This is the frame, cylinder and jaw guide of a pneumatic gripper. Datum: mounting face, z = 0, on the centre line.

- An oval piston, 47.86 x 35.86 mm and 8 mm high, rises 14.28 mm from z = 2.4. A 20 mm round dish in its top, with its floor 5 mm above the underside, must meet a stop.
- Its 12.92 mm rod carries a wedge head 38 x 14 mm, with its underside at z = 30.4 when down.
- Two jaws, 51 mm long, slide outward 10 mm each from 0.5 mm off centre. Neck 17.92 mm wide; crossbar 27.6 x 10.92 mm, centred at z = 39.5.
- A 5.9 mm cover closes the cylinder and may not stand proud of the mounting face. Four M4 screws, 33 x 42 mm apart, hold it, and two 3 mm pins, 47 mm apart and 19.5 mm off centre on the side away from the ports, place it.
- The robot's adapter bolts to the mounting face with four M6 screws, 66 x 38 mm apart, and two 10 mm centring sleeves on one diagonal, or to the side away from the ports with two M6 screws, 66 mm apart at z = 24.5, put through from the port face.
- A top plate, 32 x 44 mm, covers the middle of the jaw side. Its four M3 screws, 22 x 34 mm apart, sit in pressed dimples 6.72 mm wide.
- A bracket for an M8 switch, 15 x 20 mm, fits either end on three M2.5 screws, centred at z = 15.5. The switch looks up at a steel cam in the jaw.
- Two 4 mm magnetic switches, 6 mm apart, slide into the port face from the mounting face and read magnets in the piston.

Supply is up to 8 bar through G1/8 ports, and each jaw then tips with 35 N m. The body may be 55 mm thick. Dry, dusty cells. 1,500 a year.

One block has to hold pressure, guide the rod and carry the jaws, so I mill it from 7075-T6 bar and hard anodise it as a sliding surface.

The T-slot has an 18 mm neck and a 28 x 11 mm crossbar space, which leaves 0.08 mm of play at the neck and in height. The guide is 100 mm long, so 39.5 mm of each jaw is still held when open. The 35 N m then acts as a pair of 1.3 kN forces, one on the guide's floor and one on lips 8 mm thick.

The bore is 48 x 36 mm in a 50 mm body, with 7 mm of wall at the flat side away from the ports. A 19 mm boss hangs 3.5 mm from the roof. It enters the piston's dish as the upper stop, keeps 0.5 mm free above the piston for air, and lengthens the rod's bore to 8.3 mm. A 4 mm deep pocket in the guide's floor takes the lowered wedge. The cover lies in a recess 6 mm deep, so it stays 0.1 mm below the mounting face.

CAD program (build123d, mm):

```python
"""Housing."""

from math import radians, tan
from build123d import *

M2_5 = (2.5, 0.45, 2.05)
M3 = (3, 0.5, 2.5)
M4 = (4, 0.7, 3.3)
M5 = (5, 0.8, 4.2)
M6 = (6, 1, 5)
G1_8 = (9.728, 0.907, 8.8)
DRILL_POINT = 140
LEAD_IN = 0.3
JAW_STROKE = 10
WEDGE_ANGLE = 35  # from the piston's axis
WEDGE_RATIO = tan(radians(WEDGE_ANGLE))
PISTON_STROKE = JAW_STROKE / WEDGE_RATIO
GUIDE_L, BASE_L, THICK, HEIGHT = 100, 81, 50, 53
STEP_Z, BEVEL = 23.5, 3
FRONT = THICK / 2
RECESS_L, RECESS_H = 54, 6
GUIDE_FLOOR, BAR_W, BAR_H, NECK_W, LIP_BEVEL = 34, 28, 11, 18, 0.8
POCKET_L, POCKET_W, POCKET_R, POCKET_FLOOR = 44, 15, 4.5, 30  # room for the wedge
MOUNT_X, MOUNT_Y, MOUNT_THREAD, MOUNT_THROUGH_D = 33, 19, 12, 5.1
MOUNT_BORE_D, MOUNT_BORE_DEPTH = 9, 7  # depth
SEAT_D, SEAT_DEPTH = 10, 2.5
SIDE_Z, SIDE_BORE_D, SIDE_BORE_DEPTH, M6_CLEAR = 24.5, 11, 18, 6.6  # depth
SPARE_Y, SPARE_TAP = 9, (M5, 7, 8.5)  # a tapped hole: thread, its depth, the drill's depth
PORT_X, PORT_Z, PORT_TAP = 24, 14.5, (G1_8, 7.5, 10.5)
DIRECT_TAP = (M5, 7.5, 16)
PURGE_Z, PURGE_TAP = 45.5, (M5, 5.5, 7)
RISER_X, RISER_Y, RISER_D, RISER_TOP = 22, 15, 2.5, 30  # upright drillings under the ports
RISER_THREAD = 4.5  # for the plug in the lower end of the riser at +X
DUCT_D, DIRECT_DUCT_D, DUCT_START_X, DUCT_SLOPE = 2, 3, 26.4, 45  # slanted drillings
BORE_L, BORE_W, ROD_BORE_D = 48, 36, 13
BORE_LEAD, BORE_LEAD_ANGLE = 0.5, 30
BORE_END_X = (BORE_L - BORE_W) / 2
PISTON_H = 8
PISTON_LOW = 2.4
DISH_DEPTH = 3
BOSS_D, BOSS_H = 19, 3.5  # the rod is guided from the boss up to the pocket's floor, on 6 mm of hard-anodised land
BOSS_Z = PISTON_LOW + PISTON_H - DISH_DEPTH + PISTON_STROKE
ROOF_Z = BOSS_Z + BOSS_H
ROD_GROOVE_D, ROD_GROOVE_Z, ROD_GROOVE_W = 15.4, 23, 2
COVER_SCREW_X, COVER_SCREW_Y, COVER_TAP = 16.5, 21, (M4, 6.3, 7.5)
DOWEL_X = 23.5
DOWEL_Y = -19.5
DOWEL_IN = 5
DOWEL_PRESS_D = 2.98
DOWEL_DRILL_D = 2.7
DOWEL_SPARE = 0.6
PLATE_SCREW_X, PLATE_SCREW_Y, PLATE_TAP = 11, 17, (M3, 8, 9.3)
PLATE_SINK_D = 6.8  # a little wider than the dimple, so that the screw draws the plate flat
SLOT_X, SLOT_W, SLOT_END, SLOT_D, SLOT_Y, SLOT_DRILL_END = 3, 3, 42.5, 4.2, 22.8, 40
BRACKET_L = 15
BRACKET_W = 20
BRACKET_Z = 15.5
BRACKET_SINK = 1
BRACKET_PLAY = 0.8
BRACKET_SEAT_R = 2.1
SWITCH_H = 5.6
BRACKET_HOLES = [(-4, -6.6), (4, -6.6), (0, 6.6)]
BRACKET_TAP = (M2_5, 5.3, 6)
BRACKET_X = BASE_L / 2 - BRACKET_SINK
WINDOW_W = 8.5
NAME_L, NAME_W, NAME_T, NAME_AT, NAME_GAP = 24, 9.4, 0.3, (-22.3, 39.9), 0.3


def four(x, y):
    return [(i * x, j * y) for i in (-1, 1) for j in (-1, 1)]


MOUNT_HOLES = four(MOUNT_X, MOUNT_Y)
SEAT_HOLES = [(-MOUNT_X, MOUNT_Y), (MOUNT_X, -MOUNT_Y)]
SPARE_HOLES = four(MOUNT_X, SPARE_Y)
COVER_HOLES = four(COVER_SCREW_X, COVER_SCREW_Y)
DOWEL_HOLES = [(side * DOWEL_X, DOWEL_Y) for side in (-1, 1)]
PLATE_HOLES = four(PLATE_SCREW_X, PLATE_SCREW_Y)
FRONT_FACE = Plane.XZ.offset(-FRONT)


def facing(point, outward):
    """A place on a face, with Z pointing out of the metal."""
    return Location(Plane(origin=point, z_dir=outward))


def end_face(side):
    """The floor of the bracket's recess at one end of the housing, with Y toward the port face."""
    return Plane(origin=(side * BRACKET_X, 0, BRACKET_Z), x_dir=(0, 0, -side), z_dir=(side, 0, 0))


def ducts():
    """The slanted air drillings as (start, end, diameter): each port to the M5 port in the mounting face, and the riser at +X to the cylinder's roof."""
    lines = [(Vector(side * DUCT_START_X, FRONT - PORT_TAP[2], PORT_Z), Vector(side * MOUNT_X, 0, PORT_Z), DIRECT_DUCT_D) for side in (-1, 1)]
    outward = Vector(RISER_X - BORE_END_X, RISER_Y, 0)
    corner = Vector(BORE_END_X, 0, ROOF_Z) + outward.normalized() * BORE_W / 2
    rise = (outward.length - BORE_W / 2) * tan(radians(DUCT_SLOPE))
    return lines + [(corner, Vector(RISER_X, RISER_Y, ROOF_Z + rise), DUCT_D)]


def hole(*steps, lead=LEAD_IN, point=True, behind=0):
    """What a stepped hole takes away, down from z = 0; steps are (diameter, depth), and the last ends in the drill's point."""
    radius = steps[0][0] / 2
    corners, top = [(0, behind)] + [(radius + lead, behind)] * bool(lead), -lead or behind
    for d, depth in steps:
        corners += [(d / 2, top), (d / 2, -depth)]
        top = -depth
    corners.append((0, top - point * d / 2 / tan(radians(DRILL_POINT / 2))))
    with BuildPart() as cutter:
        with BuildSketch(Plane.XZ):
            Polygon(*reversed(corners), align=None)
        revolve(axis=Axis.Z)
    return cutter.part


def tapped(thread, depth, drilled, **options):
    return hole((thread[0], depth), (thread[2], drilled), **options)


def oval(grow=0.0):
    """The cylinder's outline, grown all round."""
    with BuildSketch() as outline:
        SlotOverall(BORE_L + 2 * grow, BORE_W + 2 * grow)
    return outline.sketch


with BuildPart() as housing:
    # stepped body with bevelled guide
    with BuildSketch(Plane.XZ):
        Rectangle(BASE_L, STEP_Z, align=(Align.CENTER, Align.MIN))
        with Locations((0, STEP_Z)):
            Rectangle(GUIDE_L, HEIGHT - STEP_Z, align=(Align.CENTER, Align.MIN))
        Rectangle(RECESS_L, RECESS_H, align=(Align.CENTER, Align.MIN), mode=Mode.SUBTRACT)
    extrude(amount=FRONT, both=True)
    with BuildSketch() as plan:
        Rectangle(GUIDE_L, THICK)
        chamfer(plan.vertices(), BEVEL)
    extrude(amount=HEIGHT, mode=Mode.INTERSECT)
    with BuildSketch(Plane.YZ) as section:
        Rectangle(THICK, HEIGHT, align=(Align.CENTER, Align.MIN))
        chamfer(section.vertices().group_by(Axis.Y)[-1], BEVEL)
        # T-slot
        with Locations((0, GUIDE_FLOOR)):
            Rectangle(BAR_W, BAR_H, align=(Align.CENTER, Align.MIN), mode=Mode.SUBTRACT)
            Rectangle(NECK_W, HEIGHT, align=(Align.CENTER, Align.MIN), mode=Mode.SUBTRACT)
        chamfer(section.vertices().sort_by_distance((0, GUIDE_FLOOR + BAR_H, 0))[:2], LIP_BEVEL)
    extrude(amount=GUIDE_L / 2, both=True, mode=Mode.INTERSECT)
    # lead-ins at both mouths of the T-slot, and the broken edges of the two legs
    ends = housing.edges().filter_by(lambda e: abs(e.center().X) > GUIDE_L / 2 - 1e-3)
    chamfer(ends.filter_by(lambda e: abs(e.center().Y) < BAR_W / 2 + 1 and STEP_Z + 1 < e.center().Z < HEIGHT - 1), LEAD_IN)
    chamfer(housing.edges().group_by(Axis.Z)[0], LEAD_IN)
    with BuildSketch(Plane.XY.offset(POCKET_FLOOR)):
        RectangleRounded(POCKET_L, POCKET_W, POCKET_R)
    extrude(amount=GUIDE_FLOOR - POCKET_FLOOR, mode=Mode.SUBTRACT)

    # cylinder, rod boss and seal groove
    extrude(Pos(0, 0, RECESS_H) * oval(), amount=ROOF_Z - RECESS_H, mode=Mode.SUBTRACT)
    mouth = housing.edges().filter_by_position(Axis.Z, RECESS_H, RECESS_H).filter_by(lambda e: abs(e.center().Y) < FRONT - 1 and abs(e.center().X) < BORE_L / 2 + 1)
    seat = housing.faces().filter_by(Plane.XY).filter_by_position(Axis.Z, RECESS_H, RECESS_H)[0]
    chamfer(mouth, BORE_LEAD * tan(radians(BORE_LEAD_ANGLE)), BORE_LEAD, reference=seat)
    with BuildSketch(Plane.XY.offset(BOSS_Z)):
        Circle(BOSS_D / 2)
    extrude(amount=BOSS_H)
    with Locations((0, 0, POCKET_FLOOR)):
        add(hole((ROD_BORE_D, POCKET_FLOOR - BOSS_Z), point=False), mode=Mode.SUBTRACT)
    with BuildSketch(Plane.XY.offset(ROD_GROOVE_Z)):
        Circle(ROD_GROOVE_D / 2)
    extrude(amount=ROD_GROOVE_W, mode=Mode.SUBTRACT)

    # holes from the base
    for x, y in MOUNT_HOLES:
        seat = [(SEAT_D, SEAT_DEPTH)] * ((x, y) in SEAT_HOLES)
        with Locations(facing((x, y, 0), (0, 0, -1))):
            add(hole(*seat, (M6[0], MOUNT_THREAD), (MOUNT_THROUGH_D, HEIGHT), point=False), mode=Mode.SUBTRACT)
    with Locations(*[facing((x, y, 0), (0, 0, -1)) for x, y in SPARE_HOLES]):
        add(tapped(*SPARE_TAP), mode=Mode.SUBTRACT)
    with Locations(*[facing((side * MOUNT_X, 0, 0), (0, 0, -1)) for side in (-1, 1)]):
        add(tapped(*DIRECT_TAP), mode=Mode.SUBTRACT)
    with Locations(*[facing((x, y, RECESS_H), (0, 0, -1)) for x, y in COVER_HOLES]):
        add(tapped(*COVER_TAP), mode=Mode.SUBTRACT)
    with Locations(*[facing((x, y, RECESS_H), (0, 0, -1)) for x, y in DOWEL_HOLES]):
        add(hole((DOWEL_PRESS_D, DOWEL_IN), (DOWEL_DRILL_D, DOWEL_IN + DOWEL_SPARE)), mode=Mode.SUBTRACT)
    with Locations(facing((-RISER_X, RISER_Y, RECESS_H), (0, 0, -1))):
        add(hole((RISER_D, PORT_Z - RECESS_H), lead=0), mode=Mode.SUBTRACT)
    with Locations(facing((RISER_X, RISER_Y, RECESS_H), (0, 0, -1))):
        add(tapped(M3, RISER_THREAD, RISER_TOP - RECESS_H, lead=0), mode=Mode.SUBTRACT)

    # holes from the jaw side
    with BuildSketch(Plane.XY.offset(HEIGHT)):
        with Locations(*MOUNT_HOLES):
            Circle(MOUNT_BORE_D / 2)
    extrude(amount=-MOUNT_BORE_DEPTH, mode=Mode.SUBTRACT)
    with Locations(*[(x, y, HEIGHT) for x, y in PLATE_HOLES]):
        add(tapped(*PLATE_TAP, lead=(PLATE_SINK_D - M3[0]) / 2), mode=Mode.SUBTRACT)

    # port face
    for side in (-1, 1):
        with Locations(facing((side * MOUNT_X, FRONT, SIDE_Z), (0, 1, 0))):
            add(hole((SIDE_BORE_D, SIDE_BORE_DEPTH), (M6_CLEAR, THICK), lead=0), mode=Mode.SUBTRACT)
        with Locations(facing((side * PORT_X, FRONT, PORT_Z), (0, 1, 0))):
            add(tapped(*PORT_TAP, point=False), mode=Mode.SUBTRACT)
        with Locations(facing((side * SLOT_X, SLOT_Y, RECESS_H), (0, 0, -1))):
            add(hole((SLOT_D, SLOT_DRILL_END - RECESS_H), lead=0), mode=Mode.SUBTRACT)
    with BuildSketch(FRONT_FACE):
        with Locations(*[(side * SLOT_X, SLOT_END / 2) for side in (-1, 1)]):
            SlotOverall(SLOT_END, SLOT_W, rotation=90)
    extrude(amount=FRONT - SLOT_Y, mode=Mode.SUBTRACT)
    with Locations(facing((0, FRONT, PURGE_Z), (0, 1, 0))):
        add(tapped(*PURGE_TAP), mode=Mode.SUBTRACT)
        add(hole((DUCT_D, FRONT - NECK_W / 2), lead=0), mode=Mode.SUBTRACT)
    with BuildSketch(FRONT_FACE):
        with Locations(NAME_AT):
            SlotOverall(NAME_L + NAME_GAP, NAME_W + NAME_GAP)
    extrude(amount=NAME_T, mode=Mode.SUBTRACT)
    for start, end, d in ducts():
        with Locations(facing(start, start - end)):
            add(hole((d, (end - start).length), lead=0, behind=d), mode=Mode.SUBTRACT)

    # both ends: the bracket's recess and threads, and the switch's window
    for side in (-1, 1):
        with BuildSketch(end_face(side)):
            RectangleRounded(BRACKET_L + BRACKET_PLAY, BRACKET_W + BRACKET_PLAY, BRACKET_SEAT_R)
        extrude(amount=BRACKET_SINK, mode=Mode.SUBTRACT)
        with Locations(*[end_face(side).location * Pos(x, y) for x, y in BRACKET_HOLES]):
            add(tapped(*BRACKET_TAP), mode=Mode.SUBTRACT)
        with BuildSketch(Plane.XY.offset(STEP_Z)):
            with Locations((side * (BRACKET_X + SWITCH_H + WINDOW_W / 2), 0)):
                SlotCenterToCenter(WINDOW_W, WINDOW_W)
        extrude(amount=GUIDE_FLOOR - STEP_Z, mode=Mode.SUBTRACT)

result = housing.part
```
